Underside of a spraying drone's sealed electronics box; arms, legs and board fasten to it. Origin central, x right seen from the front, y aft, mm.

- Six arm faces, 62 wide, square to arms at 0, 52, 128, 180, 238 and 302°; radius 245 at 0 and 180°, else 275.
- M4 screws: per arm, 7.5 inside its face at ±25, and at radius 185, ±19; leg sockets at (±124.7, ±180), each ±12, ±21.
- M3 screws: walls, 9.5 inside the edge, first 47 from the corners, 3/5/3/3/4/3 from the 0° arm round; posts (±88, ±38), (±30, ±68); pump driver (±26, 120).
- M3 standoffs (±74, ±54) and nuts (±95, 90/170).
- Grommets: 28 at (-104, 0), (-4, -84), (0, 160); 15 at (±20, 200), (±42, 200). Drains: 6 at (±180, ±60).

Each arm pulls up to 1.7 kN in the plate's plane. Pesticide spray. 200 a year.

The arms load this plate in its own plane, so it can stay flat and needs no folded edge. That allows 6061-T6, which is strong but cracks in tight bends. It is laser-cut from 1.5 mm sheet and anodised against the spray.

The thickness is checked at the holes. If one pair of M4 screws takes an arm's whole 1.7 kN, each bears 850 N on 4 x 1.5 mm, or 142 MPa, well under yield.

The outline joins the six arm faces with straight edges, giving twelve corners of 2 mm radius. M4 screws get 4.5 mm holes and M3 screws 3.4, enough to line up many neighbours at once. The standoffs and nuts get 4.2 mm holes to be clinched in, so nobody has to hold a nut inside the box.

CAD program (CadQuery, mm):

```python
"""Floor."""

import math
import cadquery as cq


def corners(x, y):
    return [(x, y), (-x, y), (-x, -y), (x, -y)]


ARM_Z = 893
ARMS = [(0, 245), (52, 275), (128, 275), (180, 245), (238, 275), (302, 275)]  # heading, degrees from +x; root radius
CLEAR = {3: 3.4, 4: 4.5, 5: 5.5, 6: 6.6, 8: 8.4}
BOX_H = 60
FLOOR_T = 1.5
LID_POSTS = corners(88, 38) + corners(30, 68)
DECK_Z = ARM_Z - BOX_H / 2
FLOOR_Z = DECK_Z - FLOOR_T
WALL_GAP = 2
WALL_SCREW_IN = 9.5
WALL_SCREW_END = 45
WALL_SCREW_PITCH = 55  # at most, so that the thin lid doesn't bow over its gasket
SOCKET_W = 62
SOCKET_SCREW_X = -7.5
SOCKET_SCREW_Y = 25
CLAMP_R = 185
CLAMP_SCREW_Y = 19
BOARD_SCREW = (74, 54)
GROMMET_HOLE = 28
POWER_PORT, SIGNAL_PORT, DRIVER_PORT = (-104, 0), (-4, -84), (0, 160)
HOSE_PORTS, HOSE_PORT_D = [(20, 200), (42, 200), (-42, 200), (-20, 200)], 15  # one for each nozzle's arm
DRAINS, DRAIN_D = corners(180, 60), 6
CASE_Y = 130
CASE_EAR = (95, 40)
DRIVER_Y = 120
DRIVER_SCREW = 26
LEG_LEAN = 17
LEG_Y = 180
SKID_X = 378
SKID_Z = 33
SHOE_SCREW = (12, 21)


def sin(degrees):
    return math.sin(math.radians(degrees))


def cos(degrees):
    return math.cos(math.radians(degrees))


def tan(degrees):
    return math.tan(math.radians(degrees))


def leg_x(z):
    return SKID_X - (z - SKID_Z) * tan(LEG_LEAN)


def on_arm(heading, r, across=0):
    return (r * cos(heading) - across * sin(heading), r * sin(heading) + across * cos(heading))


def box_corners():
    return [on_arm(heading, root, side * SOCKET_W / 2) for heading, root in ARMS for side in (-1, 1)]


def wall_span(k):
    """The wall that follows arm k: where it stands (x along it, y inward), and its length."""
    a, b = cq.Vector(*box_corners()[2 * k + 1]), cq.Vector(*box_corners()[(2 * k + 2) % 12])
    return cq.Plane((a + b) * 0.5, b - a, (0, 0, 1)), (b - a).Length - 2 * WALL_GAP


def wall_screws(length):
    span = length - 2 * WALL_SCREW_END
    gaps = math.ceil(span / WALL_SCREW_PITCH)
    return [(span * (n / gaps - 0.5), WALL_SCREW_IN) for n in range(gaps + 1)]


WALL_SCREWS = [wall_span(k)[0].toWorldCoords(p).toTuple()[:2] for k in range(6) for p in wall_screws(wall_span(k)[1])]
SOCKET_SCREWS = [on_arm(heading, root + SOCKET_SCREW_X, side * SOCKET_SCREW_Y) for heading, root in ARMS for side in (-1, 1)]
CLAMP_SCREWS = [on_arm(heading, CLAMP_R, side * CLAMP_SCREW_Y) for heading, root in ARMS for side in (-1, 1)]
LEGS = [(1, -1), (1, 1), (-1, -1), (-1, 1)]
SHOE_SCREWS = [(i * leg_x(FLOOR_Z) + x, j * LEG_Y + y) for i, j in LEGS for x, y in corners(*SHOE_SCREW)]
CASE_SCREWS = [(x, CASE_Y + y) for x, y in corners(*CASE_EAR)]
DRIVER_SCREWS = [(side * DRIVER_SCREW, DRIVER_Y) for side in (-1, 1)]
CLINCH_HOLE = 4.2
holes = [(CLEAR[4], SOCKET_SCREWS + CLAMP_SCREWS + SHOE_SCREWS), (CLEAR[3], WALL_SCREWS + DRIVER_SCREWS + LID_POSTS),
         (CLINCH_HOLE, corners(*BOARD_SCREW) + CASE_SCREWS), (GROMMET_HOLE, [POWER_PORT, SIGNAL_PORT, DRIVER_PORT]),
         (HOSE_PORT_D, HOSE_PORTS), (DRAIN_D, DRAINS)]

part = cq.Workplane("XY").polyline(box_corners()).close().extrude(FLOOR_T).edges("|Z").fillet(2)
for d, spots in holes:
    part = part.faces(">Z").workplane(origin=(0, 0, 0)).pushPoints(spots).hole(d)

result = part
```
